This light frame carries a hollow rotary table, 400 a year; z counts from the machine plate, x from the table axis toward the reducer. It meets the plate's four M6 screws (113 mm square) and 5 mm dowels at (-43, ±63); a bearing shim, 107/118.6 mm, at z 30, with 2,000 N down; a housing at z 36 with 118.9 mm skirt, nine M4 from 0° and a 4 mm pin at 180° on 126 mm, and eight M2.5 from 22.5° on 140 mm; a 103.75 mm gear at z 11 to 26, its hub in a 50x65x8 seal; and a sensor's two M3, 19 mm apart, at x -70, z 32.5. At x 67.5 come a 36.25 mm pinion up to z 26.5 and a 49.98 mm pilot with four M5 on 74 mm, 20° beside ±y; the pilot adjusts ±0.2 mm along x and brings 2.4 kN along y, 0.9 kN along +x.

Low mass and a few hundred pieces a year point to 6061-T6 plate, milled from above and below in two set-ups, drilled and tapped in the two end faces in two more, and anodised with the fits masked. In steel the same shape weighs nearly three times as much.

Above the seal seat and its 56 mm shoulder, the bores widen to the gear room and the skirt's bore. The pinion's room stops at z 27, which leaves 3 mm under the bearing's shoulder, so the shim is supported all the way round.

The reducer's pilot sits in a slot 50 mm wide with 0.4 mm between its end centres. The slot's flanks take the 2.4 kN, and the pilot can still slide along x. A fine M5 thread in the end face takes a jack screw, which sets the pilot and bears the 0.9 kN.

The corners are milled down to ledges at 24.5 mm, where the M6 heads sink 7 mm. The deck stays at 36 mm as an octagon under the housing, with a pad over the pinion.

The model, in FreeCAD:

```python
"""Base."""

import math
import FreeCAD as App
import Part
from FreeCAD import Vector

PITCH = {2: 0.4, 2.5: 0.45, 3: 0.5, 4: 0.7, 5: 0.8}  # ISO 261 coarse threads
CLEAR = {2: 2.4, 2.5: 2.9, 4: 4.5, 5: 5.5, 6: 6.6}  # ISO 273 clearance holes
HEAD_BORE = {4: 8, 5: 9, 6: 11}  # counterbores for ISO 4762 heads
DRILL_POINT = 140
EDGE = 0.5
LEAD_IN = 1
MOUTH = 0.2  # chamfer at threads and pin holes
WIDTH, BASE_END, CORNER_CUT = 140, 103.5, 11.5
LEDGE, DECK = 24.5, 36
OCTAGON_TURN = 360 / 16
OCTAGON_HALF_SIDE = WIDTH / 2 * math.tan(math.radians(OCTAGON_TURN))
ROOT_FILLET, PAD_FILLET = 2, 8
TOP_EDGE, TOP_EDGE_STOP = 0.4, 5  # chamfer of deck and ledges, and how far from the deck's walls it ends
MOUNT_SQUARE, MOUNT_SCREW, MOUNT_SINK = 113, 6, 7
MOUNT_DOWELS, MOUNT_DOWEL_DEPTH = [(-43, -63), (-43, 63)], 8  # ISO 8734 pins of the machine
FLOOR, GEAR_ROOM_D, HUB_ROOM_D = 10.5, 107, 56
PINION_ROOM_D, PINION_ROOM_DEPTH, PILOT_BORE_DEPTH = 40, 27, 11  # the room ends 3 under the main bearing's shoulder, which runs all round
MESH_TRAVEL = 0.4
JACK_SCREW = 5
JACK_HEIGHT = 5
MAIN_SUNK = 5.5
MAIN_SHIM_T = 0.5
LOW_SEAL_OD = 65
LOW_SEAL_DEPTH = 9.5
FOOT_PCD = 140
FOOT_SCREWS = 8
FOOT_SCREW = 2.5
FOOT_THREAD = 7
SKIRT_D = 119
HOUSING_PCD = 126
HOUSING_SCREWS = 9
HOUSING_SCREW = 4
HOUSING_SINK = 11.5
ROOF_SINK = 2.3
CLOCK_PIN_D, CLOCK_PIN_L, CLOCK_PIN_ANGLE = 4, 10, 180
SKIRT_BORE_DEPTH = MAIN_SUNK + MAIN_SHIM_T
DOWEL_D = 5
MODULE = 1.25
GEAR_TEETH = 81
PINION_TEETH = 27
OFFSET = MODULE * (GEAR_TEETH + PINION_TEETH) / 2
BODY_L = 36
HEAD_L = 21
HEAD_SCREW = 5
HEAD_THREAD = 9.2
HEAD_PCD = 74
HEAD_SPREAD = 20
ADAPTER_H = 31.5
PILOT_D = 50
EAR_H = 7
SENSOR_SCREW_GAP = 19
SENSOR_SCREW = 3
SENSOR_THREAD = 7.5
Z_HEAD = ADAPTER_H + BODY_L
Z_BASE = Z_HEAD + HEAD_L
Z_DECK = Z_BASE + DECK
Z_SENSOR = Z_DECK - EAR_H / 2
UPRIGHT = App.Rotation()
UPSIDE_DOWN = App.Rotation(Vector(1, 0, 0), 180)


def around(pcd, angles):
    return [(pcd / 2 * math.cos(math.radians(a)), pcd / 2 * math.sin(math.radians(a))) for a in angles]


def evenly(count, start=0):
    return [start + 360 * k / count for k in range(count)]


def point_length(d):
    return d / 2 / math.tan(math.radians(DRILL_POINT / 2))


def drill_depth(d, thread):
    """Full-diameter depth of the core hole under a blind thread."""
    return thread + 1.6 * PITCH[d]


MOUNT_HOLES = [(x * MOUNT_SQUARE / 2, y * MOUNT_SQUARE / 2) for x, y in ((1, 1), (-1, 1), (-1, -1), (1, -1))]
FOOT_HOLES = around(FOOT_PCD, evenly(FOOT_SCREWS, OCTAGON_TURN))
HOUSING_HOLES = around(HOUSING_PCD, evenly(HOUSING_SCREWS))
ROOF_HOLE, *LONG_HOLES = HOUSING_HOLES
SENSOR_HOLES = [side * SENSOR_SCREW_GAP / 2 for side in (-1, 1)]
HEAD_FLANGE_HOLES = around(HEAD_PCD, [side + way * HEAD_SPREAD for side in (90, 270) for way in (-1, 1)])
HEAD_HOLES = [(OFFSET + x, y) for x, y in HEAD_FLANGE_HOLES]
CLOCK_HOLES = around(HOUSING_PCD, [CLOCK_PIN_ANGLE])
CLOCK_DEPTH = CLOCK_PIN_L / 2 + 1


def turned(outside, inside=None):
    """A piece revolved from the (diameter, z) points of its half section."""
    inside = inside or [(0, outside[0][1]), (0, outside[-1][1])]
    points = [Vector(d / 2, 0, z) for d, z in [*outside, *inside[::-1]]]
    return Part.Face(Part.makePolygon(points + points[:1])).revolve(Vector(0, 0, 0), Vector(0, 0, 1), 360)


def hole_cutter(*steps):
    """A blind hole down from z = 0: a chamfered mouth, (diameter, depth) steps and the drill's point."""
    contour, top = [(steps[0][0] + 2 * MOUTH, 0)], MOUTH
    for d, depth in steps:
        contour += [(d, -top), (d, -depth)]
        top = depth
    return turned(contour, [(0, 0), (0, -top - point_length(steps[-1][0]))])


def tapped(d, thread):
    return hole_cutter((d, thread), (d - PITCH[d], drill_depth(d, thread)))


def counterbored(screw, sink):
    """A through hole down from z = 0, with a counterbore for the screw's head."""
    down = Vector(0, 0, -1)
    hole = Part.makeCylinder(CLEAR[screw] / 2, 2 * DECK, Vector(0, 0, 0), down)
    return hole.fuse(Part.makeCylinder(HEAD_BORE[screw] / 2, sink, Vector(0, 0, 0), down))


def placed(shape, x, y, z, rotation=UPRIGHT):
    return shape.transformed(App.Placement(Vector(x, y, z), rotation).toMatrix())


def prism(outline, z, height):
    points = [Vector(x, y, z) for x, y in outline]
    return Part.Face(Part.makePolygon(points + points[:1])).extrude(Vector(0, 0, height))


def edges_at(shape, z):
    """The edges centred at a height."""
    return [e for e in shape.Edges if abs(e.CenterOfMass.z - z) < 1e-4]


def base_outline():
    left, half = -WIDTH / 2, WIDTH / 2
    return [(left, -half + CORNER_CUT), (left + CORNER_CUT, -half), (BASE_END - CORNER_CUT, -half), (BASE_END, -half + CORNER_CUT),
            (BASE_END, half - CORNER_CUT), (BASE_END - CORNER_CUT, half), (left + CORNER_CUT, half), (left, half - CORNER_CUT)]


half, side, past = WIDTH / 2, OCTAGON_HALF_SIDE, 10
# The four corners are cut down to ledges, which leaves the octagonal deck and the pad over the pinion.
plain_corner = prism([(-half - past, side - past), (-side + past, half + past), (-half - past, half + past)], LEDGE, DECK)
pad_corner = prism([(side - past, half + past), (half, side), (BASE_END + past, side), (BASE_END + past, half + past)], LEDGE, DECK)
pad_corner = pad_corner.makeFillet(PAD_FILLET, [e for e in pad_corner.Edges
                                                if (e.CenterOfMass - Vector(half, side, LEDGE + DECK / 2)).Length < 1e-3])
ledges = []
for corner in (plain_corner, pad_corner):
    corner = corner.makeFillet(ROOT_FILLET, edges_at(corner, LEDGE))
    ledges += [corner, corner.mirror(Vector(0, 0, 0), Vector(0, 1, 0))]

ledge_block = prism(base_outline(), 0, LEDGE)
ledge_block = ledge_block.makeChamfer(TOP_EDGE, edges_at(ledge_block, LEDGE))
start = side + TOP_EDGE_STOP
ledge_edges = [Part.makeBox(WIDTH, WIDTH, TOP_EDGE, Vector(x, y, LEDGE - TOP_EDGE)).cut(ledge_block)
               for x in (-start - WIDTH, start) for y in (-start - WIDTH, start)]

base = prism(base_outline(), 0, DECK)
base = base.makeChamfer(EDGE, edges_at(base, 0))
base = base.cut(ledges).removeSplitter()
base = base.makeChamfer(TOP_EDGE, edges_at(base, DECK))
base = base.cut(ledge_edges).removeSplitter()

# Lower seal seat, gear room, and the bore for the housing's skirt, whose floor bears the main bearing
seat = DECK - SKIRT_BORE_DEPTH
base = base.cut(turned([(LOW_SEAL_OD + 2 * LEAD_IN, 0), (LOW_SEAL_OD, LEAD_IN), (LOW_SEAL_OD, LOW_SEAL_DEPTH), (HUB_ROOM_D, LOW_SEAL_DEPTH), (HUB_ROOM_D, FLOOR),
                        (GEAR_ROOM_D, FLOOR), (GEAR_ROOM_D, seat), (SKIRT_D, seat), (SKIRT_D, DECK - EDGE), (SKIRT_D + 2 * EDGE, DECK)]))

# Pinion room, and the slot whose flanks take the tooth force from the reducer's pilot
r, near, far = PILOT_D / 2, OFFSET - MESH_TRAVEL / 2, OFFSET + MESH_TRAVEL / 2
slot = Part.Wire([
    Part.LineSegment(Vector(near, -r, 0), Vector(far, -r, 0)).toShape(),
    Part.Arc(Vector(far, -r, 0), Vector(far + r, 0, 0), Vector(far, r, 0)).toShape(),
    Part.LineSegment(Vector(far, r, 0), Vector(near, r, 0)).toShape(),
    Part.Arc(Vector(near, r, 0), Vector(near - r, 0, 0), Vector(near, -r, 0)).toShape(),
])
base = base.cut(Part.Face(slot).extrude(Vector(0, 0, PILOT_BORE_DEPTH))).removeSplitter()
base = base.makeChamfer(EDGE, [e for e in edges_at(base, 0)
                               if all((v.Point - Vector(OFFSET, 0, 0)).Length < r + MESH_TRAVEL for v in e.Vertexes)])
base = base.cut(Part.makeCylinder(PINION_ROOM_D / 2, PINION_ROOM_DEPTH, Vector(OFFSET, 0, 0)))

holes = [placed(counterbored(MOUNT_SCREW, MOUNT_SINK), x, y, LEDGE) for x, y in MOUNT_HOLES]
holes += [placed(tapped(FOOT_SCREW, FOOT_THREAD), x, y, DECK) for x, y in FOOT_HOLES]
holes += [placed(hole_cutter((CLOCK_PIN_D, CLOCK_DEPTH)), x, y, DECK) for x, y in CLOCK_HOLES]
holes += [placed(tapped(SENSOR_SCREW, SENSOR_THREAD), -half, y, Z_SENSOR - Z_BASE, App.Rotation(Vector(0, 1, 0), -90)) for y in SENSOR_HOLES]
# The jack screw's thread, and the holes of the underside
jack, inward = Vector(BASE_END, 0, JACK_HEIGHT), Vector(-1, 0, 0)
holes.append(Part.makeCylinder(JACK_SCREW / 2, BASE_END - OFFSET, jack, inward).fuse(
    Part.makeCone(JACK_SCREW / 2 + MOUTH, JACK_SCREW / 2, MOUTH, jack, inward)))
holes += [placed(counterbored(HOUSING_SCREW, HOUSING_SINK), x, y, 0, UPSIDE_DOWN) for x, y in LONG_HOLES]
holes.append(placed(counterbored(HOUSING_SCREW, ROOF_SINK), *ROOF_HOLE, PINION_ROOM_DEPTH, UPSIDE_DOWN))
holes += [placed(tapped(HEAD_SCREW, HEAD_THREAD), x, y, 0, UPSIDE_DOWN) for x, y in HEAD_HOLES]
holes += [placed(hole_cutter((DOWEL_D, MOUNT_DOWEL_DEPTH)), x, y, 0, UPSIDE_DOWN) for x, y in MOUNT_DOWELS]
base = base.cut(holes)

result = base.removeSplitter()
Part.show(result)
```
